A robot's control cabinet, about 110 kg with its transformer, has to stand 40 mm clear of the steel floor plate below, so that it stays out of swept dust and washing water. It rests on four points.

At each point the cabinet's 5 mm floor has an 11 mm hole, and the 25 mm plate has an M10 thread straight below it. Design the piece that goes between the two. It must carry the weight and the full clamping force of an M10 screw, about 27 kN, without settling, since the cabinet may not work loose when the robot stops hard. The fitter sets it in place by hand, between the pedestal's legs. We need 600 a year.

The weight is only about 270 N a foot, so the screw's 27 kN decides. A tube 40 mm outside and 12 mm in bore has, with its edges broken, 1062 mm² of end face, which gives 25 MPa. S235 takes that without settling.

The cabinet's floor sets the bore. The screw's head is 16 mm across. Over a 20 mm bore it has no steel under the sheet, and the 27 kN bends the 5 mm floor into the bore. Even with all the force at the head's rim, 2 mm inside the bore's edge, a floor of S235 then yields right through round its screw hole at about 21 kN. It dishes, and the screw loses force and can work loose. The 12 mm bore puts steel under the head.

I saw it 40 mm long from 40 mm round bar and drill it through; that length is the clearance wanted. The edges are broken by 0.5 mm, for the fitter's hands and so that no burr lies in the joint. The 12 mm bore passes the M10 screw, and one 65 mm screw runs through cabinet floor and foot and 20 mm into the plate. That clamps all three together, so the foot needs no thread or weld.

The 40 mm width equals the height, so the piece stands by itself while the cabinet is slid over it. It is powder-coated against the damp, so the screws are tightened again once the coat has settled.

CAD program (FreeCAD, mm):

```python
"""Cabinet foot."""

import FreeCAD as App
import Part
from FreeCAD import Vector

FLOOR_THICK = 25
CABINET_LOW = 65
FOOT_TUBE = (12, 40)  # bore, outside; the bore is narrow enough to leave steel under the screw's head
EDGE_BREAK = 0.5


def ring(bore, outside, length):
    return Part.makeCylinder(outside / 2, length).cut(Part.makeCylinder(bore / 2, length))


foot = ring(*FOOT_TUBE, CABINET_LOW - FLOOR_THICK)
foot = foot.makeChamfer(EDGE_BREAK, [e for e in foot.Edges if isinstance(e.Curve, Part.Circle)])

result = foot
Part.show(result)
```
